Design the bottom of a sideboard drawer for cutlery or linen.

Datum: the drawer front's inner face, the drawer's middle, the bottom's upper surface.

- The wooden sides are 419 mm apart inside and end 330 mm behind the front. Sides and front have a groove 7 mm deep and 5.2 high, its upper edge 0.1 mm above the datum surface.
- The drawer's back is 15 mm thick and begins 288 mm behind the front. Its lower edge stands on the bottom's upper surface.
- The bottom is fitted last, from behind, into the glued-up drawer.
- A fixed strip under the drawer leaves at least 7.5 mm below the datum surface.
- Load: 5 kg, spread out.
- Humidity varies from 35 to 65%, and the bottom must not work loose or split the drawer.

Yearly need: 1200.

A solid board of this width would swell against the sides. Plywood hardly moves, so it can be glued into the grooves and brace the drawer. I use 6 mm, which leaves at least 1.5 mm above the strip below.

Between front and back, 50 N gives 50 × 288 / 8 = 1800 N mm on a section of 419 × 6² / 6 = 2514 mm³, or 0.7 MPa.

Plywood varies in thickness and the groove does not. The rim on three sides is therefore cut from below to 5 mm, and the upper face stays flat. The rim enters each groove by 6.5 of its 7 mm. The thinning starts 1.5 mm inside the drawer's faces, so the full thickness never jams at a groove.

The sheet passes under the back and ends level with the sides. Two 3 mm screws, countersunk from below and 160 mm apart, fix it to the back.

CAD program (CadQuery, mm):

```python
"""Drawer bottom."""

import cadquery as cq


def about(size, middle=0):
    """The two limits of a size that is centred on a place."""
    return middle - size / 2, middle + size / 2


WIDTH = 1600
ROOM = 0.5
EASE = 1.5  # the thinning starts this far inside the drawer's faces
OVERHANG = 32
SIDE = WIDTH / 2 - OVERHANG
POST, DRAWER_POST = 48, 42
OPENING = 2 * (SIDE - POST)
BAY = (OPENING + DRAWER_POST) / 3
PLY = 6
PLY_EDGE = 5
GAP = 1.5
BOX_T = 15
DRAWER_W = BAY - DRAWER_POST - 2 * GAP
BOX_W, BOX_D = DRAWER_W - 2 * BOX_T, 288
SIDE_L = 330
BOTTOM_GROOVE = 7
BOTTOM_SCREWS = [(x, BOX_D + BOX_T / 2) for x in about(160)]
SMALL_SCREW = (3, 16)
CLEAR = {3: 3.5, 4: 4.5}


def board(rim, thickness):
    """A board under z = 0 that reaches past the box by the rim."""
    return cq.Workplane("XY", origin=(0, -rim, -thickness)).box(
        BOX_W + 2 * rim, SIDE_L + rim, thickness, centered=(True, False, False)
    )


bottom = (
    board(BOTTOM_GROOVE - ROOM, PLY_EDGE)
    .union(board(-EASE, PLY))
    .faces("<Z")
    .workplane(origin=(0, 0, 0))
    .pushPoints([(x, -y) for x, y in BOTTOM_SCREWS])
    .cskHole(CLEAR[SMALL_SCREW[0]], 2 * SMALL_SCREW[0], 90)
)

result = bottom
```
